Design the underside skin of a six-rotor inspection drone. It keeps rain and wind off the frame and batteries; the frame carries the arms.

Datum: centre of the arm plane, z up, nose toward −y. The roof skin meets yours at z = 0. Arm sockets, 41.4 mm across, leave every 60° from +x. Grip them from radius 288 to 304; each has two M3 threads at radius 293, 45° either side of straight down.

Inside, a battery tray 189 × 258 mm hangs from the frame and touches you at z = −68.4. Its floor has four windows, 66 × 60 mm, centred at (±41, −45) and (±41, 27). Electronics supports reach y = ±236 at z = 19. Outside, two landing yokes, 160 × 20 mm, bolt through at x = ±58, y = −94 and 76 (M4), each pressing up with 1,100 N.

Also pass a 12 mm switch at (30, 160), a 16 mm socket at (0, −160), and 6.35 mm aerial jacks at (−45, 150) and, pointing down, (±202, −35). It flies in rain. 150 a year.

At 150 a year a large, thin cover suits thermoforming: one simple tool, then a router and drill. ABS of 1.6 mm is enough, because the arm loads bypass it. The yokes only squeeze it against the tray, at 1,100 N over 3,200 mm², or 0.34 MPa.

The shell is split at the arm plane, where its sections are widest, so it lifts off the tool. The belly is flat at z = −70, which brings its inner face to the tray at −68.4, and R20 leads into the sides. Wings reach out to the side sockets and give room for the two hanging aerials, each on a flat 22 mm boss where its jack can seat.

Half-round stubs leave 0.2 mm of glue round the sockets. Their screw holes are 4 mm for M3, to allow for the sheet's shrinkage. Six 2.5 mm holes in the belly let water out. They do not drain the two aerial bosses, whose floors lie about 3 mm below the wing beside them and hold a puddle round the jack. Each boss needs a 2.5 mm hole of its own, 7 mm from the jack's centre, before the shell is made; the model still lacks these two holes.

The part in build123d (millimetres):

```python
"""Lower shell."""

import functools
import math
from bisect import bisect
from build123d import *
from build123d.topology import SkipClean

ROTORS = [(240, 1, -26), (180, -1, 86), (120, 1, 29), (60, -1, -32), (0, 1, 100), (300, -1, 26)]
BEARINGS = [r[0] for r in ROTORS]
SIDES = (-1, 1)
M4_CLEAR = 4.5
WALL = 1.6
STUB_HOLE = 4  # leaves the stub screws room for the shells' shrinkage
HULL = [(0, -357, 0, 0), (28, -346, 19, 19), (55, -321, 36, 37), (82, -288, 51, 53), (107, -247, 64, 67),
        (128, -193, 76, 78), (142, -120, 85, 86), (149, -40, 90, 89), (150, 30, 92, 89), (147, 92, 91, 88),
        (138, 150, 88, 85), (121, 196, 82, 78), (94, 232, 67, 62), (54, 255, 41, 37), (0, 264, 0, 0)]
HULL_FULL = 0.62  # 0 is an ellipse, 1 a full shoulder
RIDGE_H, RIDGE_W = 11, 22
VALLEY_DEPTH, VALLEY_X, VALLEY_W = (3, 17), 31, 22  # depth at the front and at the tail
BELLY, BELLY_ROUND = 70, 20  # flat underside
STUB_R, STUB_ROOT, STUB_END, STUB_BLEND = 22.5, 190, 304, 10
WING = [(95, -258, 136, 47), (125, -231, 106, 42), (155, -194, 82, 37), (192, -138, 60, 32), (226, -77, 46, 27.5),
        (247, -41, 36, 24.8), (262, -26, 27, 23.2), (280, -STUB_R, STUB_R, STUB_R), (STUB_END, -STUB_R, STUB_R, STUB_R)]
WING_BLEND = 12
MAST_BOSS = (248, 0, 34, 26)  # x, y, top, diameter: on the roof half, which is cut away at the end
WHIP_BOSS = (202, -35, -36, 22)  # seat of the whip aerials under the wings
AERIAL_HOLE = 6.5
SWITCH_AT, PAYLOAD_SOCKET_AT, JACK_AT = (30, 160), (0, -160), (-45, 150)  # in the belly
SWITCH_HOLE = 12.2
PAYLOAD_HOLE = 16.5
DRAIN_D, END_DRAINS = 2.5, [(0, -185), (0, 175)]  # in the belly, with one more under each window of the tray
FLOOR_WINDOWS = [(s * 41, y) for s in SIDES for y in (-45, 27)]
JOINT_R = 317
STUB_SCREW_X = -24
RADIAL_SCREWS = (45, 135, 225, 315)
LEG_Y = (-94, 76)
YOKE_SCREW_X = 58


def sin(degrees):
    return math.sin(math.radians(degrees))


def cos(degrees):
    return math.cos(math.radians(degrees))


def polar(r, degrees):
    return r * cos(degrees), r * sin(degrees)


def ease(t):
    t = min(max(t, 0), 1)
    return t * t * (3 - 2 * t)


def facing(point, way):
    """A place whose z axis points along way."""
    return Location(Plane(origin=point, z_dir=way))


def radial(x, r, angle):
    """A place on a round piece along x, facing outward."""
    return facing((x, *polar(r, angle)), (0, *polar(1, angle)))


def skin(point, along, around, wall, axis):
    """A loft along axis through sections of the surface point(u, v), each moved inward by wall."""
    def inside(u, v, e=1e-4):
        normal = (point(min(u + e, 1), v) - point(max(u - e, 0), v)).cross(point(u, v + e) - point(u, v - e))
        return point(u, v) - normal.normalized() * wall

    sections = []
    for i in range(along + 1):
        ring = [inside(i / along, k / around) if wall else point(i / along, k / around) for k in range(around)]
        if i in (0, along):  # the ends are flat
            middle = sum(p.dot(axis) for p in ring) / around
            ring = [p + axis * (middle - p.dot(axis)) for p in ring]
        sections.append(Wire([Edge.make_spline(ring, periodic=True, parameters=list(range(around + 1)))]))
    return Solid.make_loft(sections)


def row_at(rows, x):
    """The row at x, on smooth curves through the given rows."""
    k = min(max(bisect([r[0] for r in rows], x) - 1, 0), len(rows) - 2)

    def rates(i):
        a, b = rows[max(i - 1, 0)], rows[min(i + 1, len(rows) - 1)]
        return [(q - p) / (b[0] - a[0]) for p, q in zip(a, b)]

    h = rows[k + 1][0] - rows[k][0]
    t = (x - rows[k][0]) / h
    return [(1 + 2 * t) * (1 - t) ** 2 * a + t * (1 - t) ** 2 * h * p + t * t * (3 - 2 * t) * b + t * t * (t - 1) * h * q
            for a, b, p, q in zip(rows[k], rows[k + 1], rates(k), rates(k + 1))]


@functools.cache
def hull_lines():
    """The outline in plan, once at the height of the roof and once at the depth of the keel."""
    steps = [0]
    for a, b in zip(HULL, HULL[1:]):
        steps.append(steps[-1] + math.dist(a[:2], b[:2]))
    lines = [Edge.make_spline([Vector(r[0], r[1], r[k]) for r in HULL], [Vector(1, 0, HULL[1][k] / HULL[1][0]), Vector(-1, 0, -HULL[-2][k] / HULL[-2][0])],
                              parameters=steps, scale=False) for k in (2, 3)]
    return lines, steps[-1]


@functools.cache
def hull_row(u):
    lines, length = hull_lines()
    s = length * (0.003 + 0.994 * (u - 0.075 * sin(360 * u)))  # sections lie closer at nose and tail
    roof, keel = (Vector(line.geom_adaptor().Value(s)) for line in lines)
    return roof.X, roof.Y, roof.Z, keel.Z


def hull_point(u, v):
    half, y, roof, keel = hull_row(u)
    angle = 360 * v + 24 * sin(360 * v) - 6 * sin(720 * v)  # from the keel; points lie closer at the ridge
    across, up = sin(angle), -cos(angle)
    r = 1 + HULL_FULL * ease(half / 140) * ((across ** 4 + up ** 4) ** -0.25 - 1)
    x, z = half * r * across, r * up * (keel + (roof - keel) * ease(2 * up + 0.5))
    depth = VALLEY_DEPTH[0] + (VALLEY_DEPTH[1] - VALLEY_DEPTH[0]) * ease((y + 20) / 250)
    valleys = depth * sum(math.exp(-((x - s * VALLEY_X) / VALLEY_W) ** 2) for s in SIDES)
    ridge = RIDGE_H * (1 + (x / RIDGE_W) ** 2) ** -1.5
    fade = ease(up) * ease((half - 20) / 80) * ease((y + 345) / 170)  # both run out at nose and tail
    return Vector(x, y, z + fade * (ridge - valleys))


@functools.cache
def hull(wall):
    return skin(hull_point, 34, 56, wall, Vector(0, 1, 0))


@functools.cache
def wing(wall):
    def point(u, v):
        x, *row = row_at(WING, WING[0][0] + u * (STUB_END + wall - WING[0][0]))
        lead, trail, thick = (a + (b - a) * ease((x - WING[-3][0]) / 20) for a, b in zip(row, WING[-1][1:]))
        mid, half = (lead + trail) / 2, (trail - lead) / 2
        return Vector(x, mid - half * sin(360 * v), -thick * cos(360 * v) * (1 + 0.6 * mid / half * sin(360 * v)))

    return skin(point, 24, 32, wall, Vector(1, 0, 0))


def stub(bearing, wall):
    root = Plane((*polar(STUB_ROOT, bearing), 0), (0, 0, -1), (*polar(1, bearing), 0))
    return Solid.make_cylinder(STUB_R - wall, STUB_END + wall - STUB_ROOT, root)


def boss(side, x, y, top, d, wall):
    way = math.copysign(1, top)
    cone = Solid.make_cone(d / 2 - wall + 2, d / 2 - wall, abs(top) - wall - 5, Plane((side * x, y, 5 * way), (1, 0, 0), (0, 0, way)))
    return cone.fillet(2.6 - wall, [cone.edges().sort_by(Axis((0, 0, 0), (0, 0, way)))[-1]])


def blended(trunk, branches, radius):
    """Branches joined to a trunk, with a fillet where they meet."""
    joined = trunk.fuse(*branches).solid()
    return joined.fillet(radius, new_edges(trunk, *branches, combined=joined))


@functools.cache
def body(wall):
    """Fuselage, wings, stubs and bosses as one solid; with wall, the room inside."""
    trunk = hull(wall).split(Plane.XY.offset(wall - BELLY))
    trunk = trunk.fillet(BELLY_ROUND - wall, trunk.faces().sort_by(Axis.Z)[0].edges())
    trunk = blended(trunk, [wing(wall), wing(wall).mirror(Plane.YZ)], WING_BLEND + wall)
    trunk = blended(trunk, [stub(b, wall) for b in BEARINGS if b % 180], STUB_BLEND + wall)
    return blended(trunk, [boss(s, *b, wall) for s in SIDES for b in (MAST_BOSS, WHIP_BOSS)], 2 + wall)


@functools.cache
def hollow_body():
    return body(0) - body(WALL)


def stub_holes(up):
    return [(Rot(0, 0, b) * radial(JOINT_R + STUB_SCREW_X, STUB_R, a), STUB_HOLE) for b in BEARINGS for a in RADIAL_SCREWS if sin(a) * up > 0]


def lower_shell_holes():
    x, y, top, _ = WHIP_BOSS
    belly = [*[((s * YOKE_SCREW_X, v), M4_CLEAR) for s in SIDES for v in LEG_Y], (SWITCH_AT, SWITCH_HOLE), (PAYLOAD_SOCKET_AT, PAYLOAD_HOLE), (JACK_AT, AERIAL_HOLE),
             *[(at, DRAIN_D) for at in END_DRAINS + FLOOR_WINDOWS]]
    return [*stub_holes(-1), *[(facing((s * x, y, top), (0, 0, -1)), AERIAL_HOLE) for s in SIDES], *[(facing((*at, -BELLY), (0, 0, -1)), d) for at, d in belly]]


def punches(holes):
    return [Solid.make_cylinder(d / 2, d + 6).moved(place * Pos(0, 0, -d / 2 - 4)) for place, d in holes]


half, cuts = hollow_body().split(Plane.XY, Keep.BOTTOM), punches(lower_shell_holes())
with SkipClean(), BuildPart() as shell:
    add(half, clean=False)
    add(cuts, mode=Mode.SUBTRACT, clean=False)

result = shell.part
```
